A camera ball tilts on two hollow axles, and each axle's outer end is held still by a block between two flat arched arms, 80 mm apart. From the ball's centre, the axle has a 20 mm shoulder at 145 mm and is 17 mm across from there to its end at 155 mm, with a flat facing up at 150 mm; the arms are centred at 150 mm, are 14 mm wide, and have 4.5 mm holes 6 mm above and below the axle's line. The block carries half of a 2.5 kg ball under a flying helicopter and holds the axle against 2.4 N m. At two per machine, 60 are made a year.

The axle's 10 mm seat fixes the block's thickness at 10 mm, which also stays within the arms' 14 mm. It is milled from 6061 plate, 80 mm long to fill the space between the arms and 26 mm high.

The axle sits in a 17 mm bore. An M4 thread from the top edge takes a set screw onto the axle's flat. Friction alone would have to hold 2.4 / 0.0085 = 280 N at the axle's rim; the flat adds a positive stop.

Each end has two M4 threads 8 mm deep, 6 mm above and below the middle. With two screws an end can't swivel on its arm. Between bore and ends, two windows 12 × 16 mm save weight. They leave 5 mm of metal beside the bore, 5 mm rails above and below, and 14.5 mm at each end for the threads.

The model, in CadQuery:

```python
"""Pivot block. Holds a tilt axle between the arches. Z is the axle, X points up; the origin is on the axle's line, 150 mm from the ball's centre."""

import cadquery as cq

SIDES = (1, -1)  # either side of the block's middle
PITCH = {3: 0.5, 4: 0.7, 5: 0.8, 6: 1, 8: 1.25, 10: 1.5}  # ISO metric coarse
CORE = {3: 2.5, 4: 3.3, 5: 4.2, 6: 5, 8: 6.8, 10: 8.5}
ARCH_Y = 40
PIVOT_SCREWS_Z = 6


def tap(plane, points, d, depth, way=1):
    """Blind threads; the core hole runs three pitches further."""
    thread = plane.pushPoints(points).circle(d / 2).extrude(way * depth)
    core = plane.pushPoints(points).circle(CORE[d] / 2).extrude(way * (depth + 3 * PITCH[d]))
    return thread.union(core)


windows = (
    cq.Workplane("XY")
    .pushPoints([(0, s * 19.5) for s in SIDES])
    .rect(16, 12)
    .extrude(5, both=True)
    .edges("|Z")
    .fillet(4)
)

block = (
    cq.Workplane("XY")
    .rect(26, 2 * ARCH_Y)
    .circle(17 / 2)
    .extrude(5, both=True)
    .cut(windows)
    .cut(cq.Workplane("YZ").circle(4 / 2).extrude(13))
)
for s in SIDES:
    end = cq.Workplane("XZ", origin=(0, s * ARCH_Y, 0))
    block = block.cut(tap(end, [(t * PIVOT_SCREWS_Z, 0) for t in SIDES], 4, 8, way=s))

result = block
```
